We need the rearmost cross member of a walk-behind cart's welded frame; two a year. It closes the frame between two side rails that are 75 mm high and stand 1,310 mm apart, and the deck lies on top of it. A safety bumper is screwed to its rear face with three M8 screws, one at the middle and one 550 mm to each side, all 37.5 mm below the deck's underside. A bump in reverse can put 1.1 kN across it. The cart lives outdoors, and people handle this edge.

Between fixed side rails this is a beam of 1,310 mm, so I saw it from the 45 × 75 × 2.5 mm S235 tube that suits the side rails' height and welds to them directly. With 1.1 kN at mid-span the moment is 1,100 × 1.31 / 4 = 360 N·m. Through the middle screw hole about 7,450 mm³ of section modulus is left, which gives about 48 MPa.

The wall is too thin to tap for M8, so three 11 mm holes in the rear wall take blind rivet nuts. One more 11 mm hole in the underside, 305 mm from the middle, vents the tube during welding and drains it later. The sawn ends are broken by 0.3 mm.

The part in CadQuery (millimetres):

```python
"""Rear rail. A cross rail with holes for the bumper's rivet nuts in its rear wall. Its origin is the tube's middle, 37.5 below the deck's underside; x runs along the rail, and y points to the rear."""

import cadquery as cq

SIDES = (-1, 1)
RIVET_HOLE = 11
EDGE_BREAK = 0.3  # where a hand meets a piece that is too large for the tumbler; sheet and tube are brushed by hand
WIDTH = 1400
TUBE_W, TUBE_H, TUBE_WALL, TUBE_R = 45, 75, 2.5, 5
INNER = WIDTH / 2 - TUBE_W
CROSS_Y = (67.5, 492.5, 1007.5, 1312.5, 1587.5, 1812.5, 1977.5)  # middles of the frame's cross rails, from the cart's front edge; the last is this one
BUMPER_SCREWS = (-550, 0, 550)
BATTERY_X = 490
BATTERY_BOLTS = [(BATTERY_X + s * 185, y) for s in SIDES for y in CROSS_Y[1:3]]


def frame_tube(length, holes, d=RIVET_HOLE):
    bore = (
        cq.Workplane("XY")
        .box(length, TUBE_W - 2 * TUBE_WALL, TUBE_H - 2 * TUBE_WALL)
        .edges("|X")
        .fillet(TUBE_R - TUBE_WALL)
    )
    bottom_holes = (
        cq.Workplane("XY", origin=(0, 0, -TUBE_H / 2))
        .pushPoints(holes)
        .circle(d / 2)
        .extrude(TUBE_WALL)
    )
    return (
        cq.Workplane("XY")
        .box(length, TUBE_W, TUBE_H)
        .edges("|X")
        .fillet(TUBE_R)
        .cut(bore)
        .cut(bottom_holes)
    )


def make_cross_rail():
    return frame_tube(2 * INNER, [(BATTERY_BOLTS[0][0], 0)])


bumper_holes = (
    cq.Workplane("XZ", origin=(0, TUBE_W / 2, 0))
    .pushPoints([(x, 0) for x in BUMPER_SCREWS])
    .circle(RIVET_HOLE / 2)
    .extrude(TUBE_WALL)
)
rail = make_cross_rail().cut(bumper_holes)
rail = rail.faces("<X or >X").edges().chamfer(EDGE_BREAK)

result = rail
```
